- Insulates and holds the two charging contacts at the tail of a 48 V carrier, 15 A.
- Datum: midway between the contacts, on the back face of a 4 mm steel wall that the block lies against.
- Contacts: 48 apart, each with a 20 mm round head, two flats 16 apart on the head's lowest 3.5 mm, and an M6 stud 23 long to the rear. The flats' seat lies 3 mm behind the wall's back face.
- Each stud also carries a washer, two nuts, a ring terminal and a spring washer, 14.5 in all.
- Wall: 25 mm holes round the contacts; M3 threads 10 above and 10 below the datum.
- The contacts must not turn while their nuts are tightened.
- Dust, repeated docking. 150 a year.

Acetal insulates, takes up little moisture and mills cleanly, and 150 a year don't justify a mould.

Each contact sits in a pocket 22 × 16.2 and 3 deep. Its flats, 16 apart, bear on the long sides, so tightening a nut can't turn it. The flats are 3.5 high, so the round head stays 0.5 clear of the block's face and the contact seats on the pocket's floor. The 4 mm corner radii let a sturdy cutter in and miss the contact's corners.

The block is 9 thick, which leaves 6 under the pocket. Of the 23 mm stud, 17 then stand out behind, enough for the 14.5 of hardware.

At 92 × 34 it overlaps the wall's 25 mm holes by 4.5 above and below and 9.5 at the ends, so it closes them. Two 3.4 mm holes on the centre line take screws from behind.

CAD program (build123d, mm):

```python
"""Contact block."""

from build123d import *

CONTACT_X = 24
CONTACT_BLOCK, CONTACT_SCREW = (92, 34, 9), 10
CONTACT_POCKET = (22, 16.2, 3)
CONTACT_POCKET_R = 4
CLEAR = {3: 3.4, 4: 4.5, 5: 5.5, 6: 6.6, 8: 9}
CUT = Mode.SUBTRACT


def pair(x, y=0):
    return [(-x, y), (x, y)]


CONTACT_HOLES = [(0, -CONTACT_SCREW), (0, CONTACT_SCREW)]


def holes(points, d):
    """Round holes in the sketch at hand."""
    with Locations(*points):
        Circle(d / 2, mode=CUT)


with BuildPart() as part:
    with BuildSketch():
        RectangleRounded(*CONTACT_BLOCK[:2], 6)
        holes(pair(CONTACT_X), CLEAR[6])
        holes(CONTACT_HOLES, CLEAR[3])
    extrude(amount=-CONTACT_BLOCK[2])
    with BuildSketch(), Locations(*pair(CONTACT_X)):
        RectangleRounded(*CONTACT_POCKET[:2], CONTACT_POCKET_R)
    extrude(amount=-CONTACT_POCKET[2], mode=CUT)

result = part.part
```
